The piston of a 50 mm air cylinder is pushed sideways, because the cylinder is mounted off its axis. Design the ring that keeps the piston's metal off the honed, hard-anodised bore. Its seat on the piston is 47 mm in diameter and 9.6 mm long, open at one end until the second piston half closes it. The piston's rims are 49.2 mm across. The side load reaches 1,220 N at full stroke and 1.0 MPa, and the speed 400 mm/s. Parts are fitted at 20 °C and run at up to 60 °C, with little oil.

Acetal slides well on anodised aluminium with little oil, and it moulds to size. The ring is 47 mm inside, 49.9 mm outside and 9.4 mm long, so it floats 0.2 mm on its seat. It stands 0.35 mm proud of the rims and has 0.05 mm to the bore, so it touches long before the metal does. The load gives 1,220 / (49.9 × 9.4) = 2.6 MPa.

A closed ring would jam. Warmed by 40 °C, acetal of this diameter grows about 0.2 mm, and the bore only 0.05 mm, against 0.1 mm of play. So the ring is split by a 2 mm gap. Its length grows by about 0.7 mm into the gap, and its diameter stays put. The mould is gated opposite the gap, so both arms fill alike and no weld line forms.

The model, in build123d:

```python
"""Wear ring."""

from build123d import *

BAND_SEAT_D = 47
BAND_D, BAND_L, BAND_GAP = 49.9, 9.4, 2


def outline(points, plane=Plane.XY):
    """A closed sketch through (x, y) or (x, y, corner radius)."""
    with BuildSketch(plane) as sketch:
        with BuildLine():
            Polyline(*[p[:2] for p in points], close=True)
        make_face()
        for x, y, radius in (p for p in points if len(p) > 2):
            fillet(vertices().sort_by_distance((x, y, 0))[0], radius)
    return sketch.sketch


def section(points, plane=Plane.XY):
    """Half a section through (diameter, z), to be revolved about the plane's normal."""
    return outline([(p[0] / 2, *p[1:]) for p in points], Plane(origin=plane.origin, x_dir=plane.x_dir, z_dir=-plane.y_dir))


def groove(bottom_d, from_d, z0, z1):
    return section([(bottom_d, z0), (from_d, z0), (from_d, z1), (bottom_d, z1)])


with BuildPart() as band:
    revolve(groove(BAND_SEAT_D, BAND_D, 0, BAND_L), Axis.Z)
    with Locations((BAND_D / 2, 0, 0)):
        Box(BAND_D / 4, BAND_GAP, 3 * BAND_L, mode=Mode.SUBTRACT)

result = band.part
```
